We need a sliding seat for the return spring on a latch rod.

The rod is 8 mm thick. A cross pin through it, 14 mm long, pushes on the part; that contact face is datum. A steel wall stands 38 mm ahead at rest, and the rod passes through it, on one side of the cart by an 8.6 mm hole, on the other by a slot 8.6 mm high and 13.6 mm long. The coil spring, 12.0 mm inside and 14.2 mm outside, works between this part and the wall with up to 13 N.

When the rod is pulled, the part moves with it and must end the travel after 10 mm, against a pull of 150 N. Keep within 18 mm diameter. Mud can get in. Two per cart, so 100,000 a year.

A flanged tube does both jobs: the flange seats the spring and the nose stops the rod. The nose reaches 28 mm from datum, so it meets the wall after exactly 10 mm and the spring is never pressed solid by a hard pull.

The flange is 17 mm across and 2.5 mm thick, which covers the spring and the full length of the cross pin. The nose is 11.2 mm at its tip and 11.8 mm at its root, just inside the spring, and keeps the coils from buckling. At the slotted wall it bears only above and below the opening; 150 N there is about 12 MPa, easy for PA6.

It is injection moulded. Bore and outside taper together, so the wall stays about 1.45 mm. The bore is 8.3 mm at its tightest, free on the rod.

The part in CadQuery (millimetres):

```python
"""Spring guide. Seats the spring against the rod's pin; its nose ends the rod's travel on the bracket."""

from math import radians, tan
import cadquery as cq

DRAFT = 0.6
TAPER = tan(radians(DRAFT))
SHEET_T = 2
LATCH_X = -446
LATCH_W = 46
LATCH_TRAVEL = 10
ROD_PIN_D = 2.5
EYELET_T = 1.5
GUIDE_D, GUIDE_BORE, GUIDE_FLANGE, GUIDE_T = 11.2, 8.3, 17, 2.5
EYELET_X = LATCH_X + LATCH_W / 2 - SHEET_T
ROD_PIN_X = EYELET_X - EYELET_T - ROD_PIN_D / 2
SPRING_X = LATCH_X - LATCH_W / 2 + SHEET_T
GUIDE_X = ROD_PIN_X - ROD_PIN_D / 2
GUIDE_L = GUIDE_X - SPRING_X - LATCH_TRAVEL

guide = (
    cq.Workplane("XZ")
    .polyline([
        (GUIDE_BORE / 2 + TAPER * GUIDE_L, 0),
        (GUIDE_FLANGE / 2, 0),
        (GUIDE_FLANGE / 2, GUIDE_T),
        (GUIDE_D / 2 + TAPER * (GUIDE_L - GUIDE_T), GUIDE_T),
        (GUIDE_D / 2, GUIDE_L),
        (GUIDE_BORE / 2, GUIDE_L),
    ])
    .close()
    .revolve(360, (0, 0, 0), (0, 1, 0))
)

result = guide
```
